We need the nut that holds the grinding wheel's hub on the spindle's 1:5 taper. The operator undoes it at every wheel change.

Datum is the hub's front face.

- The spindle's end has a thread M30 × 1.5, left hand, and reaches 22 forward.
- The hub's bore is 48.2 wide at this face, and the face itself is 90 across.
- Two M8 threads on a 72 circle, for a puller, must stay free.
- The wheel's clamping flange surrounds the place, 90 inside, and stands 18 proud.
- The guard's door closes 28 in front.

Seen from the front the wheel turns clockwise at 1450 rpm. The cut holds it back with 280 N at a radius of 175 mm, which is 49 N m. The nut must not work loose from that. It gets wet with coolant. Yearly need: 60.

The nut sits in a well 90 wide and must bear on a face with a large hole in it. A plain hexagon of 46 would not do, because its flats would fall inside the 48.2 bore. I therefore give it a round flange of 62 × 5, which bears on 1194 mm² of the hub. At that size it ends 1 mm short of the puller's threads.

The hexagon is 46 across flats and 15 high, the usual size for M30, and a socket for it fits into the well. The nut is 20 high in all. That leaves 2 of the spindle's thread showing and 8 to the door.

The cut drags the wheel anticlockwise against the spindle. With the left-hand thread, that drag turns the nut tighter.

The nut comes off clockwise, and a pull the usual way jams it tighter. A plain nut wouldn't show the operator that, so this one has the letters LH, 4 high and 0.3 deep, stamped into the hexagon's front face. The face is 8 wide beside the thread, which leaves 2 below the letters and 2 above.

It is turned from C45 bar with its thread, the hexagon is milled, the letters are stamped, and blackening gives some protection from the coolant.

CAD program (CadQuery, mm):

```python
"""Spindle nut."""

import math
import cadquery as cq

result = (
    cq.Workplane("XY")
    .circle(62 / 2)
    .extrude(5)
    .union(
        cq.Workplane("XY", origin=(0, 0, 5))
        .polygon(6, 2 * 46 / math.sqrt(3))
        .extrude(20 - 5)
    )
    .cut(cq.Workplane("XY").circle(30 / 2).extrude(20))  # M30 x 1.5, left hand
    .cut(  # the letters LH, 4 high, stamped midway between thread and flat
        cq.Workplane("XY", origin=(0, 19, 20))
        .polyline([(-3.3, -2), (-0.9, -2), (-0.9, -1.4), (-2.7, -1.4), (-2.7, 2), (-3.3, 2)])
        .close()
        .polyline([(0.5, -2), (1.1, -2), (1.1, -0.3), (2.7, -0.3), (2.7, -2), (3.3, -2),
                   (3.3, 2), (2.7, 2), (2.7, 0.3), (1.1, 0.3), (1.1, 2), (0.5, 2)])
        .close()
        .extrude(-0.3)
    )
)
```
